A 0.65 kg toy tank drives sideways on wheels with nine free rollers each. This part is half a wheel; a second copy, turned over, makes the other half.

Datum: the axle's axis and the joint plane between the halves.
- Steel pins, 2 x 30 mm, centred on the joint plane at 24.9 mm radius, every 40°, tilted 45° to the axle; the first, at 0°, leans toward +y on the outer side.
- Rollers 26 mm long, 12.2 mm thick in the middle, 7.6 mm across their end faces, turning freely.
- Ground at 31 mm radius; chassis wall 17.5 mm from the joint plane.
- Hub: a cup 30 mm across, its floor 1.5 mm above the joint plane, with a 7.7 mm tube through the middle. Three 2.2 mm screws at 8 mm radius, at 0°, 144° and 216°, pass both halves into it.
- Load 17 N on one roller, anywhere along it; 0.1 N m drive torque.
- Pins and rollers are fitted one by one.
- 200,000 a year.

The pins cross the joint plane at 45°, so each half holds one end of every pin. I give the plate nine lugs, each with a pocket open toward the other half. The pocket is 1.96 mm wide for a 2 mm pin, so a pin stands by itself while its roller is slid on, and a chamfered mouth leads it into the second plate. About 1.8 mm of pin sits in each lug; the mouth's 0.4 mm chamfer and the 0.2 mm one on the pin's end leave 1.2 mm that bears on the walls. With the load at a roller's end, nearly all of it lands on one lug. The walls are flat, so the round pin touches only a narrow band and beds in until that carries the load: at ABS's yield of about 40 MPa, 17 N / (1.2 x 40) = 0.35 mm wide, which is a dent of 0.35² / (8 x 1) = 0.015 mm. That is less than the 0.02 mm by which the pin is oversize at each wall, so ABS is enough and no metal bush is needed.

The lug faces the roller squarely with a 0.2 mm gap, flares into the rim for stiffness, and is cut back to clear the next roller. A drum round the hub joins the rim to a 1.5 mm web.

The screw pattern is symmetrical about the x axis. A peg at 72° and a hole at −72° do the rest: turned over, each plate clocks the other. Injection moulding forms all this in one shot, with a parting that follows each lug along its pin.

CAD program (CadQuery, mm):

```python
"""Wheel plate A."""

import math
import cadquery as cq

PITCH = 8
HALF = PITCH / 2
LIGHT_GRIP = 0.04
LEAD_IN = 0.4
WHEEL_R = 31
ROLLERS, ROLLER_ANGLE = 9, 45
ROLLER_R = 6.1
ROLLER_CIRCLE = WHEEL_R - ROLLER_R
CORE_HALF = 13
ROLLER_PIN_D, ROLLER_PIN_LONG = 2, 30
LUG_R, LUG_FLARE, LUG_TOP, LUG_FOOT = 3.2, 20, 14, 7.4
LUG_OUTLINE = [(17, 4.6), (30, 4.6), (30, 14), (24.6, 15), (19.5, 15.4), (15.4, 16.8), (13.6, 12)]
LUG_BACK = cq.Plane((25, 12.4, 12), normal=(0.4, 1, 1))  # its outer face, which sweeps down from the rim
LUG_RELIEF = cq.Plane((23, 14.4, 8.2), normal=(0.3, -0.47, 1))  # clears the next roller
RIM_R, RIM_Z, PAD_Z, PAD_ANGLE = 23.2, 12.4, 15.2, 17
HUB_R = 15
WHEEL_WEB = 1.5
SPOKES = 5
FORK_R = 8
WHEEL_SCREW_R, WHEEL_SCREW_ANGLES = FORK_R, [k * 360 / SPOKES for k in (0, 2, 3)]  # three of five equal places; the peg and its hole take the other two
WHEEL_PEG_D, WHEEL_PEG_HIGH, WHEEL_PEG_ANGLE = 3, 1.3, 360 / SPOKES  # each plate clocks the other
SCREW_CLEAR = 2.4
RUN = 0.2
X = (1, 0, 0)
SIDES = (-1, 1)


def polar(radius, degrees):
    return radius * math.cos(math.radians(degrees)), radius * math.sin(math.radians(degrees))


def turned(*points):
    """A body of revolution about z through (radius, z) points."""
    return cq.Workplane("XZ").polyline(points).close().revolve(360, (0, 0, 0), (0, 1, 0))


def beyond(plane):
    """A block that fills the space on the side a plane faces."""
    return cq.Workplane(plane).rect(20 * PITCH, 20 * PITCH).extrude(10 * PITCH)


def on_pin(along, across):
    """(y, z) of a point so far along the first roller's pin and so far across it, outboard."""
    c, s = polar(1, 90 - ROLLER_ANGLE)
    return along * c - across * s, along * s + across * c


LUG_FACE = cq.Plane((ROLLER_CIRCLE, *on_pin(CORE_HALF + RUN, 0)), xDir=X, normal=(0, *on_pin(1, 0)))


def lug_prism():
    """The outline of a roller's lug and of the fin that trails from it, drafted toward the other plate."""
    top = cq.Wire.makePolygon([cq.Vector(x, y, LUG_TOP) for x, y in LUG_OUTLINE], close=True)
    foot = top.offset2D(-PITCH * math.tan(math.radians(1.5)), "intersection")[0].translate(cq.Vector(0, 0, -PITCH))
    return cq.Workplane(obj=cq.Solid.makeLoft([top, foot]))


def lug_post():
    """Seen along the pin, a lug is round at its tip and flares into the rim."""
    tip = [polar(LUG_R, way * (90 - LUG_FLARE)) for way in SIDES]
    flare = [polar(2 * PITCH, way * (180 - LUG_FLARE)) for way in SIDES]
    root = [(x + dx, y + dy) for (x, y), (dx, dy) in zip(tip, flare)]
    return (
        cq.Workplane(LUG_FACE)
        .moveTo(*tip[0])
        .threePointArc((LUG_R, 0), tip[1])
        .lineTo(*root[1])
        .lineTo(*root[0])
        .close()
        .extrude(2 * PITCH)
        .cut(beyond(LUG_BACK))
        .faces(">(0.4,1,1)")
        .edges(">X")
        .fillet(1.2)
    )


def lug():
    """It faces the roller's end squarely. The pin is pressed between the walls of a pocket, which opens toward the other plate and is chamfered all along its mouth."""
    end, r, tight, face = ROLLER_PIN_LONG / 2 + 0.1, ROLLER_PIN_D / 2, (ROLLER_PIN_D - LIGHT_GRIP) / 2, CORE_HALF + RUN
    pocket = (
        cq.Workplane("YZ", origin=(ROLLER_CIRCLE, 0, 0))
        .polyline([on_pin(CORE_HALF - 1, r), on_pin(end, r), on_pin(end, -r), (on_pin(end, -r)[0] + 0.1, 5), (on_pin(CORE_HALF - 1, r)[0], 5)])
        .close()
        .extrude(tight, both=True)
    )
    mouth = (
        cq.Workplane(cq.Plane((ROLLER_CIRCLE, *on_pin(face, r)), xDir=X, normal=(0, *on_pin(0, -1))))
        .polyline([(-tight, -LEAD_IN), (tight, -LEAD_IN), (tight + 2 * LEAD_IN, LEAD_IN), (-tight - 2 * LEAD_IN, LEAD_IN)])
        .close()
        .extrude(PITCH)
    )
    return (
        lug_prism()
        .intersect(lug_post())
        .intersect(beyond(cq.Plane((0, 0, LUG_FOOT))))
        .intersect(beyond(LUG_RELIEF))
        .cut(pocket)
        .cut(mouth)
    )


def pad():
    """A raised, bevelled pad with a shallow pocket."""
    block = (
        cq.Workplane("XY", origin=(0, 0, RIM_Z))
        .polyline([(15.6, -3.6), (RIM_R + 1, -7), (RIM_R + 1, 7), (15.6, 3.6)])
        .close()
        .workplane(offset=PAD_Z - RIM_Z)
        .polyline([(17.4, -2.4), (RIM_R + 1, -4.4), (RIM_R + 1, 4.4), (17.4, 2.4)])
        .close()
        .loft(ruled=True)
    )
    pocket = (
        cq.Workplane("XY", origin=(0, 0, PAD_Z))
        .polyline([(18.2, -1.7), (21.4, -2.6), (21.4, 2.6), (18.2, 1.7)])
        .close()
        .extrude(-0.7, taper=20)
    )
    rim = turned((0, RIM_Z), (RIM_R - 0.05, RIM_Z), (RIM_R - 0.2, PAD_Z - 1), (RIM_R - 0.8, PAD_Z), (0, PAD_Z))
    return block.intersect(rim).cut(pocket)


def wheel_plate():
    """Half of a wheel: web, drum, rim and nine lugs. Two are screwed back to back."""
    bore = HUB_R + 0.15
    plate = turned((HALF, 0), (bore + 1.5, 0), (bore + 1.9, 9.6), (19, 11.5), (RIM_R, 11.7), (RIM_R, 12.7), (RIM_R - 0.6, 13.3), (17.4, 14.3), (bore, RIM_Z), (bore - 0.2, WHEEL_WEB), (HALF, WHEEL_WEB))
    for body, start in ((lug(), 0), (pad(), PAD_ANGLE)):
        for k in range(ROLLERS):
            plate = plate.union(body.rotate((0, 0, 0), (0, 0, 1), start + 360 * k / ROLLERS))
    screws = (
        cq.Workplane("XY")
        .pushPoints([polar(WHEEL_SCREW_R, angle) for angle in WHEEL_SCREW_ANGLES])
        .circle(SCREW_CLEAR / 2)
        .extrude(WHEEL_WEB, both=True)
    )
    peg = turned((0, 0), (WHEEL_PEG_D / 2, 0), (WHEEL_PEG_D / 2, 0.3 - WHEEL_PEG_HIGH), (WHEEL_PEG_D / 2 - 0.3, -WHEEL_PEG_HIGH), (0, -WHEEL_PEG_HIGH))
    peg_hole = (
        cq.Workplane("XY")
        .pushPoints([polar(WHEEL_SCREW_R, -WHEEL_PEG_ANGLE)])
        .circle((WHEEL_PEG_D + RUN) / 2)
        .extrude(WHEEL_WEB, both=True)
    )
    return plate.cut(screws).union(peg.translate((*polar(WHEEL_SCREW_R, WHEEL_PEG_ANGLE), 0))).cut(peg_hole)


result = wheel_plate()
```
